In a spring-applied brake on a motor shaft, a lined disc is squeezed with about 410 N against a fixed plate, which is the part wanted here, 1,000 times a year. The lining runs from 46 to 70 mm diameter and puts 4 N m on the plate. Behind the disc there is 3.5 mm to a fixed floor, inside a 93 mm bore. A hexagon hub, 27.7 mm over its corners, turns through the middle. The plate rests on three spacers, 8 mm across, on an 80 mm circle at 75°, 195° and 310°, each with an M3 screw through it; three M5 screws pass by on the same circle at 30°, 150° and 270°. All angles run anticlockwise as seen from the floor. The air may be damp.

A flat ring does the job, so it is laser-cut from 3 mm sheet. That leaves 0.5 mm to the floor behind. Stainless 430 needs no plating, which the lining would wear off, and a rusty face could stick to a parked disc.

The ring is 92 mm outside, 0.5 mm clear of the bore all round, and 30 mm inside, 1.1 mm clear of the hub's corners. It covers the lining with room to spare.

No screw head may stand proud in 0.5 mm. The three 3.4 mm holes are therefore countersunk to 6.8 mm on the side away from the disc. Each screw holds a third of the springs' push, 137 N, and the 4 N m adds only 33 N across it. Three plain holes of 6.6 mm let the M5 screws through without touching.

The part in FreeCAD (millimetres):

```python
"""Brake plate."""

import math
import FreeCAD as App
import Part
from FreeCAD import Vector

CLEAR = {2: 2.2, 2.5: 2.9, 3: 3.4, 4: 4.5, 5: 5.5, 6: 6.6, 12: 13}  # clearance holes
BRAKE_PCD = 80
HUB_ROOM_D = 30
PLATE_T = 3
ARMATURE_D = 92
BOLT_ROOM_D = 6.6
SPACER_ANGLES = (75, 195, 310)
PLATE_SCREW = 3
PLATE_COUNTERSINK = 6.8


def polar(radius, angle):
    return radius * math.cos(math.radians(angle)), radius * math.sin(math.radians(angle))


def circle_of(pcd, count, start=0):
    return [polar(pcd / 2, start + 360 * k / count) for k in range(count)]


BRAKE_HOLES = circle_of(BRAKE_PCD, 3, 30)
SPACER_HOLES = [polar(BRAKE_PCD / 2, a) for a in SPACER_ANGLES]


def brake_washer(thickness, holes):
    washer = Part.makeCylinder(ARMATURE_D / 2, thickness)
    cuts = [Part.makeCylinder(HUB_ROOM_D / 2, thickness + 2, Vector(0, 0, -1))]
    for d, points in [(BOLT_ROOM_D, BRAKE_HOLES), *holes]:
        for x, y in points:
            cuts.append(Part.makeCylinder(d / 2, thickness + 2, Vector(x, y, -1)))
    return washer.cut(cuts)


plate = brake_washer(PLATE_T, [(CLEAR[PLATE_SCREW], SPACER_HOLES)])
sink_depth = (PLATE_COUNTERSINK - CLEAR[PLATE_SCREW]) / 2  # 90 degree countersink
for x, y in SPACER_HOLES:
    plate = plate.cut(Part.makeCone(CLEAR[PLATE_SCREW] / 2, PLATE_COUNTERSINK / 2, sink_depth,
                                    Vector(x, y, PLATE_T - sink_depth)))

result = plate
Part.show(result)
```
